- The moving part of a vertical axis: it joins a ball nut and four ball blocks to a tool plate outside a sheet cover.
- Datum: the fixed back plate's front face, and the screw's vertical plane. Forward is towards the tool.
- Ball blocks: faces 13 mm forward, centres 34 mm each side and 37 mm apart in height. Each is 27 mm wide with four M3 threads on 20 x 15 mm.
- Nut: axis 18 mm forward; body 24 mm in diameter, 30 mm long, hanging below a flange with four 4.5 mm holes on a 32 mm circle, at 60° to the fore-and-aft line.
- Cover: front sheet 45.8 to 47 mm forward, side walls 54 mm out. Openings must keep fingers out.
- Tool plate: 51 mm forward; M4 screws 34 mm each side, 38 mm apart in height, and two 4 mm dowels.
- A sensor flag sits on top, on one side.
- Worst load: 640 N upward, 114 mm forward and 20 mm off centre. Speed 250 mm/s.
- 200 a year.

Nut, guides and tool must stay aligned, so one piece of 6061-T6, milled from a sawn block, holds all three. It is 98 mm wide and 72 mm high.

Two wings 13 mm thick lie on the ball blocks. The thicker middle has a 24.2 mm bore for the nut, whose 0.1 mm of play all round lets it find its place before its screws are tightened. One side of the middle bears on the inner sides of two blocks as a datum; the other has 1 mm of clearance, so the rails aren't forced.

The tool is reached by two ribs, 10 mm wide and 57 mm high, so the cover needs only two narrow slots. The off-centre load puts 79% on one rib: 0.79 x 640 x 88 / (10 x 57² / 6) = 8 MPa at its root. Their height keeps them stiff.

The slots alone don't keep fingers out. With 0.8 mm of play on each side of a rib they are 11.6 mm wide, which a slim finger passes; ISO 13857 asks for 100 mm behind such a slot, and the wings run 20 mm behind the sheet. So the tool plate has to cover them over the whole stroke; the 4 mm between it and the sheet is too narrow for a finger. With the slide at its lowest, the slots end 96 mm above its top. A tool plate that ends 50 mm above the slide's top leaves 46 mm of them open, so its designer is asked to make it 50 mm higher: it then ends 100 mm above, and covers the slots by 4 mm. Only with that plate are fingers kept out. The ribs, their threads and their dowels suit it as they are.

M4 threads and pressed dowels in the rib ends locate the tool plate. Two M3 threads on top take the flag.

CAD program (OpenSCAD, mm):

```openscad
/* Slide. The ball nut sits in its middle, whose side towards -y is the datum for two ball blocks; two ribs reach through the cover to the tool plate.
x = 0 is the back plate's front face, with forward along -x, and y = 0 is the screw's plane; z = 0 lies 43 mm below the slide. */

$fn = 96;
eps = 0.01;

// MGN12C ball block
MG12_WIDE = 27;
MG12_HIGH = 13;
MG12_ACROSS = 20;
MG12_ALONG = 15;

Z_RAIL_Y = 34;
SLIDE_Z = 79;
SLIDE_H = 72;
SLIDE_HALF = 49;
SLIDE_T = 13;
Z_BLOCK_X = 18.5;
SCREW_X = -18;
NUT_D = 24;
NUT_BOLTS = 32;
RIB_X = -51;
RIB_W = 10;
RIB_Z = [47, 104];
TOOL_SCREW_Z = [57, 95];
TOOL_DOWEL_Z = 70;
PITCH = [[3, 0.5], [4, 0.7]];
CLEAR_3 = 3.4;
PRESS = -0.02;
REAM_LEAD = 0.3;
BOTH = [-1, 1];

// Rotations that turn z to a face's outward normal
UP = [0, 0, 0];
BACK = [0, 90, 0];
FRONT = [0, -90, 0];

function span(half, middle = 0) = [middle - half, middle + half];

// A block between limits.
module slab(x, y, z) {
    translate([x[0], y[0], z[0]])
        cube([x[1] - x[0], y[1] - y[0], z[1] - z[0]]);
}

// Places children at points of a face, with z along the face's outward normal.
module seat(spots, normal) {
    for (p = spots) translate(p) rotate(normal) children();
}

module drill(d, depth) {
    translate([0, 0, -depth]) cylinder(d = d, h = depth + eps);
}

// A blind tapped hole; its core is drilled two pitches further.
module tap(size, depth) {
    pitch = lookup(size, PITCH);
    drill(size, depth);
    drill(size - pitch, depth + 2 * pitch);
}

// A seat with a lead-in.
module bore(d, depth, lead = 0.5) {
    drill(d, depth);
    translate([0, 0, -lead - 0.5])
        cylinder(r1 = d / 2 - 0.5, r2 = d / 2 + lead + eps, h = lead + 0.5 + eps);
}

module ream(d, depth) {
    bore(d, depth, REAM_LEAD);
}

SLIDE_SPAN = span(SLIDE_H / 2, SLIDE_Z);
SLIDE_TOP = SLIDE_SPAN[1];
WING_X = [-MG12_HIGH - SLIDE_T, -MG12_HIGH];
Z_BLOCKS = [for (s = BOTH, t = BOTH) [s * Z_RAIL_Y, SLIDE_Z + t * Z_BLOCK_X]];
Z_BLOCK_SCREWS = [for (b = Z_BLOCKS, s = BOTH, t = BOTH)
    [WING_X[1], b[0] + t * MG12_ACROSS / 2, b[1] + s * MG12_ALONG / 2]];
TOOL_DOWELS = [for (s = BOTH) [RIB_X, s * Z_RAIL_Y, TOOL_DOWEL_Z]];
NUT_SCREWS = [for (s = BOTH, t = BOTH)
    [SCREW_X + s * NUT_BOLTS / 2 * sin(30), t * NUT_BOLTS / 2 * cos(30), SLIDE_TOP]];
TOOL_SCREWS = [for (s = BOTH, z = TOOL_SCREW_Z) [RIB_X, s * Z_RAIL_Y, z]];
Z_FLAG_SCREWS = [for (s = BOTH)
    [(WING_X[0] + WING_X[1]) / 2 + s * 3.2, -Z_RAIL_Y + 2, SLIDE_TOP]];

blocks = Z_RAIL_Y - MG12_WIDE / 2;

difference() {
    union() {
        slab(WING_X, span(SLIDE_HALF), SLIDE_SPAN);
        slab(span(NUT_D / 2 + 4, SCREW_X), [-blocks, blocks - 1], SLIDE_SPAN);
        for (s = BOTH)
            slab([RIB_X, WING_X[0] + eps], span(RIB_W / 2, s * Z_RAIL_Y), RIB_Z);
    }
    seat([[SCREW_X, 0, SLIDE_TOP]], UP) bore(NUT_D + 0.2, SLIDE_H + eps);
    seat(NUT_SCREWS, UP) tap(4, 12);
    seat(Z_FLAG_SCREWS, UP) tap(3, 6);
    seat(Z_BLOCK_SCREWS, BACK) drill(CLEAR_3, SLIDE_T + eps);
    seat(TOOL_SCREWS, FRONT) tap(4, 10);
    seat(TOOL_DOWELS, FRONT) ream(4 + PRESS, 8);
}
```
